Crews change batteries through the back of the wing, and this is the lid's outer skin on the left side (200 a year).

Measured from the aircraft's centre datum (x forward, y left, z up, mm), the opening runs from x −105.3 to 96.3 and y 73.2 to 241.3, with 8.3 mm corners. The surrounding skin is 0.75 thick. Its outer face along y 147 lies at z 34 in front, 44 in the middle and 39 at the rear, and the lid must carry on that surface. A ledge 4 mm wide with a soft seal runs round below the opening.

Beams, a hooking tongue and two foam pads are bonded beneath. So is a finger cup, reaching from x 16 to 40 and from y 206 outwards, which must be open to a fingertip from above. Two latches press on the outer edge. The aircraft lands on its back, so the lid is pressed between the ground and the pads. Rain, −30 to +40 °C.

The lid has to continue a curved surface and stay light, and its stiffness comes from the beams beneath. A plain skin is therefore enough: 0.75 mm polycarbonate, formed like the skin around it, so that both faces lie flush. Polycarbonate also dents and recovers where a brittle sheet would crack on a stone.

I trim it on the router to 201 × 167.5 mm with 8 mm corners. That leaves a 0.3 mm seam all round, and the edge lies over the 4 mm ledge and its seal on every side.

The only opening is the grip, 22 × 14 mm with 6 mm corners. It sits above the finger cup near the latched edge, so the lid lifts there and its tongue swings out at the inner edge. A fingertip hooks under the skin itself, so no handle stands in the airflow or meets the ground.

The model, in CadQuery:

```python
"""Left hatch."""

import math
import cadquery as cq

ROOT = 260
TAIL_X, TAIL_Z = -362, 7.5
CENTRE_ROWS = (-ROOT, 172, -21, 46, 20, 0), (0, 195, -21, 61, 23.5, 0), (ROOT, 172, -21, 46, 20, 0)
WEIGHTS = (2.35, 3.0, 2.2, 2.8, 1.5, 1.0)
SKIN = 0.75
BOND = 0.05  # bond line
INSIDE = SKIN + BOND


def spaced(first, last, count):
    return [first + (last - first) * k / (count - 1) for k in range(count)]


def grown(span, more):
    return span[0] - more, span[1] + more


def station(rows, y):
    """Leading edge x and z, back, belly and reflex at y, on the smooth curve through the rows."""
    shares = [math.prod((y - other[0]) / (row[0] - other[0]) for other in rows if other is not row) for row in rows]
    return [sum(share * row[k] for share, row in zip(shares, rows)) for k in range(1, 6)]


def foil(rows, y, t, depth=0.0):
    """x and z of the aerofoil's back at the chord fraction t squared, depth under its face."""
    nose_x, nose_z, back, _, reflex = station(rows, y)

    def point(t):
        s, n = t * t, len(WEIGHTS) - 1
        form = t * (1 - s) * sum(w * math.comb(n, k) * s**k * (1 - s) ** (n - k) for k, w in enumerate(WEIGHTS))
        return nose_x + (TAIL_X - nose_x) * s, nose_z + (TAIL_Z - nose_z) * s - 6.75 * reflex * s * s * (1 - s) + back * form + INSIDE * s

    (x, z), (x0, z0), (x1, z1) = point(t), point(t - 1e-4), point(t + 1e-4)
    run = math.hypot(x1 - x0, z1 - z0)
    return x - depth * (z1 - z0) / run, z + depth * (x1 - x0) / run


def crossing(passed, low=0.0, high=1.1):
    """The place between low and high from which passed() is true."""
    for _ in range(24):
        middle = (low + high) / 2
        low, high = (low, middle) if passed(middle) else (middle, high)
    return high


def height(x, y, depth=0.0):
    """z of the back at x, y, depth under the face."""
    t = crossing(lambda t: foil(CENTRE_ROWS, y, t, depth)[0] < x)
    return foil(CENTRE_ROWS, y, t, depth)[1]


HATCH_X = (-105, 96)
HATCH_Y = (73.5, 241)
HATCH_R = 8
GRIP_X = (17, 39)
GRIP_Y = (207, 221)


def band(first, second):
    """The outline between two curves that run the same way."""
    return cq.Wire.assembleEdges([
        first,
        cq.Edge.makeLine(first.endPoint(), second.endPoint()),
        second,
        cq.Edge.makeLine(first.startPoint(), second.startPoint()),
    ])


def patch_sections(xs, ys, first, second):
    """Sections of what lies between two depths over a rectangle."""
    def level(y, depth):
        points = [cq.Vector(x, y, height(x, y, depth)) for x in spaced(*xs, 9)]
        return cq.Edge.makeSpline(points, parameters=list(range(9)))

    return [band(level(y, first), level(y, second)) for y in spaced(*ys, 5)]


def oblong(xs, ys, radius):
    """A rounded block between two x and two y, tall enough to pass through the piece."""
    (x0, x1), (y0, y1) = xs, ys
    return (
        cq.Workplane("XY")
        .center((x0 + x1) / 2, (y0 + y1) / 2)
        .rect(x1 - x0, y1 - y0)
        .extrude(120)
        .edges("|Z")
        .fillet(radius)
    )


def make_left_hatch():
    skin = cq.Solid.makeLoft(patch_sections(grown(HATCH_X, 3), grown(HATCH_Y, 3), 0, SKIN))
    return (
        cq.Workplane(obj=skin)
        .intersect(oblong(HATCH_X, HATCH_Y, HATCH_R))
        .cut(oblong(GRIP_X, GRIP_Y, 6))
    )


result = make_left_hatch()
```
